Behind the rubber membrane of a wafer polishing head hangs a plate that backs the wafer during vacuum pickup. With a new retaining ring it must hang 1 mm clear of the relaxed membrane; the ring's wear, up to 1 mm, uses up this gap.

Heights are from the back of the relaxed membrane; angles are seen from above.
- A rubber wall, 176 mm inside, surrounds the plate. Its 1.2 mm lip turns inward over the plate and ends in a 3 mm bead on 158 mm diameter.
- A clamp ring, 136 to 164 mm in diameter, lies on top at 7 mm. Twelve M3 screws on a 147 mm circle reach 4.5 mm below that face. They are 30° apart from 0°, but the first sits at -8°.
- A fixed cup, 82 mm across, has its underside at 9 mm. The plate rises 2.5 mm.
- A 4 mm valve stem at 58.5 mm radius and -45° must reach the membrane. Its spring pushes it down with 12 N, and with 15 N when a held wafer lifts it 1.5 mm.
- Pickup: first a 300 N push from above seals the membrane to the wafer near its edge. Then 38 kPa of vacuum should hold at least 150 N.
- Dry air, 60 °C. 400 a year.

Vacuum can hold the wafer only where the membrane can be drawn away from it, so the plate is full of holes. Each of the 37 holes of 13 mm makes a suction cup: 37 × 133 mm² × 0.038 MPa = 187 N. They lie in three rings around a centre hole, with at least 6.5 mm of metal between them. One hole of the outer ring lets the valve stem through.

The stem pushes the held wafer down with 15 N, so the plate holds 187 - 15 = 172 N, above the 150 N needed. Holes of 12 mm would hold only 159 - 15 = 144 N, 6 N short.

On the underside a lip stands 0.3 mm proud at the rim, so the 300 N push lands there and seals the membrane to the wafer.

The plate is 6 mm thick. Raised by 2.5 mm, a flat top would hit the fixed cup by 0.5 mm; a dish 1.5 mm deep and 96 mm across leaves 1 mm. The top's rim is 1 mm lower, to pinch the 1.2 mm lip, and a groove 2.4 mm deep takes the bead.

It is turned from 6061, drilled and tapped, then tumbled so that hole edges don't cut the membrane, and anodised. The odd screw hole keeps the stem's hole in line with the valve's notch in the clamping above.

The part in CadQuery (millimetres):

```python
"""Support plate. Height 0 is its underside, 1 mm above the back of the relaxed membrane."""

from math import cos, radians, sin
import cadquery as cq


def polar(r, angle):
    return (r * cos(radians(angle)), r * sin(radians(angle)))


def circle(r, n, start=0):
    return [polar(r, start + 360 * k / n) for k in range(n)]


def keyed_circle(r, n):
    """A bolt circle with one hole 8 degrees out of step, so that its pieces fit one way only."""
    return [polar(r, -8), *circle(r, n)[1:]]


WEB_GAP = 1
BEAD_W = 3.6
BEAD_DEPTH = 2.4
PLATE_T = 6
SLOT_ANGLE = 45
BLADDER_ANGLE = SLOT_ANGLE + 270
VALVE_R = 58.5
PLATE_R = 88
PLATE_LIP_W = 3
PLATE_LIP_H = 0.3
PLATE_BEAD_R = 79
DISH_R, DISH_DEPTH = 48, 1.5  # room for the fixed cup
SUCTION_D = 13  # holds the wafer against the valve stem's spring too
SUCTION_HOLES = [p for k in (1, 2, 3) for p in circle(VALVE_R * k / 3, 6 * k, BLADDER_ANGLE)]
PLATE_PLAY = 0.3
PLATE_SCREWS = keyed_circle(73.5, 12)
RIM_R = PLATE_R - PLATE_PLAY
RIM_FILLET = 1
DISH_FILLET = 0.5


def holes(points, d, depth):
    """Cutters for holes from the underside up."""
    return cq.Workplane("XY").pushPoints(points).circle(d / 2).extrude(depth)


support_plate = (
    cq.Workplane("XZ")
    .moveTo(PLATE_R - PLATE_LIP_W, 0)
    .lineTo(RIM_R - RIM_FILLET, 0)
    .tangentArcPoint((RIM_FILLET, RIM_FILLET))
    .lineTo(RIM_R, PLATE_T - WEB_GAP - RIM_FILLET)
    .tangentArcPoint((-RIM_FILLET, RIM_FILLET))
    .lineTo(PLATE_BEAD_R, PLATE_T - WEB_GAP)
    .lineTo(PLATE_BEAD_R, PLATE_T)
    .lineTo(DISH_R, PLATE_T)
    .lineTo(DISH_R, PLATE_T - DISH_DEPTH + DISH_FILLET)
    .tangentArcPoint((-DISH_FILLET, -DISH_FILLET))
    .lineTo(SUCTION_D / 2, PLATE_T - DISH_DEPTH)
    .lineTo(SUCTION_D / 2, PLATE_LIP_H + DISH_FILLET)
    .tangentArcPoint((DISH_FILLET, -DISH_FILLET))
    .lineTo(PLATE_R - PLATE_LIP_W - 2, PLATE_LIP_H)
    .close()
    .revolve(360, (0, 0, 0), (0, 1, 0))
)

groove = (
    cq.Workplane("XY")
    .workplane(offset=PLATE_T - BEAD_DEPTH)
    .circle(PLATE_BEAD_R + BEAD_W / 2)
    .circle(PLATE_BEAD_R - BEAD_W / 2)
    .extrude(BEAD_DEPTH)
)

# Under vacuum the membrane forms a suction cup in each hole
result = (
    support_plate
    .cut(groove)
    .cut(holes(SUCTION_HOLES, SUCTION_D, PLATE_T))
    .cut(holes(PLATE_SCREWS, 3, PLATE_T))
)
```
